Needed 1,200 times a year, this part is the hinge of a prosthetic knee: it stays still in a fork while the thigh half swings 140° round it on two bronze bushes of 8 mm bore. The fork's cheeks stand 25.7 mm apart and measure 47 mm overall; measured from the outer face where the part enters, the bore is 8 mm in the first cheek and 7.93 mm in the second, where it ends at 44.5 mm, and an M4 screw comes in from the far face, reaching 7.2 mm below it. Kneeling puts 23 kN on it, shared by both cheeks, and it sees oil and sweat under a foam cover that must not snag.

Half of 23 kN on an 8 mm section, about 50 mm², is 230 MPa in shear. Hardened 420 stainless carries that and gives the bushes a hard, ground surface.

The part is turned with its head on. Below the head is a seat of 8.02 mm, a 0.02 mm press in the first cheek. The journal is 7.95 mm, 0.05 mm under the bushes' bore. Pressing the bushes in takes up a third of that, so it runs with about 0.03 mm of clearance, and then grips the 7.93 mm bore by the same 0.02 mm.

It is 44.4 mm long under the head, 0.1 mm short of the bore's end, so that the head always seats first. The M4 hole is drilled only 7.2 mm deep and ends inside the second cheek, which keeps the section solid where it shears. A 7.5 mm relief under the head lets the grinding wheel run out. The head is 10 mm wide, low and domed, so the cover slides over it.

The model, in CadQuery:

```python
"""Axle."""

from math import radians, sqrt, tan
import cadquery as cq

RUNNING = 0.05  # off the axle; pressing the bushes in takes up a third of it
AXLE_PRESS = 0.02
LEAD_IN = 0.3
END_CHAMFER = 0.6
FORK_OUT, FORK_IN = 47, 25.7
RELIEF_W = 1.5
AXLE_D = 8  # bushes and first cheek
AXLE_WALL, AXLE_END_GAP = 2.5, 0.1  # under the screw's head
AXLE_L = FORK_OUT - AXLE_WALL - AXLE_END_GAP
AXLE_SEAT_L = (FORK_OUT - FORK_IN) / 2 - END_CHAMFER  # in the first cheek
AXLE_HEAD_D, AXLE_DOME_R = 10, 14
AXLE_RELIEF_D = 7.5  # under the head, for the grinding wheel
AXLE_TAPPED, AXLE_DRILLED = 5.8, 7.2  # ends inside the second cheek, so the axle is solid where it shears
CAP_H = 1.6
CAP_ROUND = 0.6
CAP_THREAD = 4
CAP_PITCH = 0.7


def drill_point(diameter, angle=140):
    return diameter / 2 / tan(radians(angle / 2))


def dome_point(x):
    """Point of the head's dome at a distance from the axis."""
    return (x, CAP_H - AXLE_DOME_R + sqrt(AXLE_DOME_R**2 - x**2))


def axle_section():
    """Half section of the axle: domed head, press seat, journal, and M4 in its end; z = 0 is the underside of the head."""
    seat, journal, head = (AXLE_D + AXLE_PRESS) / 2, (AXLE_D - RUNNING) / 2, AXLE_HEAD_D / 2
    core, major, drilled = (CAP_THREAD - CAP_PITCH) / 2, CAP_THREAD / 2, AXLE_DRILLED - AXLE_L
    return (
        cq.Workplane("XZ")
        .moveTo(0, CAP_H)
        .threePointArc(dome_point(head / 2), dome_point(head))
        .lineTo(head, 0)
        .lineTo(AXLE_RELIEF_D / 2, 0)
        .lineTo(AXLE_RELIEF_D / 2, -RELIEF_W)
        .lineTo(seat, -RELIEF_W)
        .lineTo(seat, -AXLE_SEAT_L)
        .lineTo(journal, -AXLE_SEAT_L - END_CHAMFER)
        .lineTo(journal, END_CHAMFER - AXLE_L)
        .lineTo(journal - END_CHAMFER, -AXLE_L)
        .lineTo(major + LEAD_IN, -AXLE_L)
        .lineTo(major, LEAD_IN - AXLE_L)
        .lineTo(major, AXLE_TAPPED - AXLE_L)
        .lineTo(core, AXLE_TAPPED - AXLE_L)
        .lineTo(core, drilled)
        .lineTo(0, drilled + drill_point(2 * core))
        .close()
    )


axle = axle_section().revolve(360, (0, 0, 0), (0, 1, 0))
axle = axle.faces("%SPHERE").edges("<Z").fillet(CAP_ROUND)

result = axle
```
